Design the base that joins a cup dispenser's stand to a kiosk's deck; we need 300 a year.

Datum: the dispenser's vertical axis, x toward the side door. The stand is an upright channel of 2 mm steel, open toward the axis. Its back's outer face is at x = 153, its sides' outer faces are at y = ±163, and they run from x = 45 to the back. The base is welded under it.

Four M6 button screws hold it down, at x = 49 and 131, y = ±172. The deck turns up at x = 167. A cable hole, 40 across, at (88, 55), or (88, -55) on the other side of the kiosk, must stay free, and so must everything at x below 15, where a robot arm passes.

Someone refilling cups may lean on the top with 150 N, 750 mm above the deck. Splashes of coffee.

A flat U follows the channel and leaves the middle open for the cable and the arm. It is laser cut from 3 mm S355MC, needs no folds, and is coated together with the stand against coffee.

It reaches from x = 19 to 161, which leaves 6 to the deck's upturned edge, and is 370 long. The legs are 35 wide. They bring the screws outside the channel, 9 from its walls, so an M6 head and its key have room. The holes are 8, to take up welding errors.

The lean gives 150 x 0.75 = 112 N m. Worst is a push inward, from the side door. The legs' flat ends reach 26 past the channel. If the stand tipped on them alone, each would carry about 600 N, which gives 600 x 26 / (35 x 3² / 6) = 297 MPa. If they give instead, the stand tips about the channel's open edge, at x = 45, which is worse for the screws: the far screws are 86 from it, the near ones only 4, and each far one holds about 650 N. Shared by about 20 mm of leg, 9 from the wall, that is 650 x 9 / (20 x 3² / 6) = 195 MPa.

DC01 may yield at 140 MPa, so a foot of it could bend under the lean. That is why the sheet is S355MC, whose yield of 355 MPa leaves a factor of 1.8 by the screws, and 1.2 at the legs' ends if they take it all. It is hot rolled, so it is ordered pickled, for the coating to hold. The lean is still to be tested.

CAD program (OpenSCAD, mm):

```openscad
// Stand foot. A U under the stand, bolted through the deck to four pads.

$fn = 96;

DISPENSER_W = 310;
DISPENSER_L = 330;

PAD_AT = [for (x = [49, 131], y = [-172, 172]) [x, y]];  // from a dispenser's axis
STAND_FOOT = DISPENSER_W / 2 + 6;
FOOT_T = 3;  // of S355MC: a lean on the stand could bend DC01
FOOT_W = 142;
FOOT_L = 370;
FOOT_BOLT_D = 8;

module rounded_rectangle(w, l, r) {
    offset(r = r)
        square([w - 2 * r, l - 2 * r], center = true);
}

module foot() {
    linear_extrude(height = FOOT_T)
        difference() {
            translate([STAND_FOOT - FOOT_W / 2, 0])
                rounded_rectangle(FOOT_W, FOOT_L, 4);
            rounded_rectangle(DISPENSER_W - 30, DISPENSER_L - 30, 10);
            for (at = PAD_AT)
                translate(at)
                    circle(d = FOOT_BOLT_D);
        }
}

foot();
```
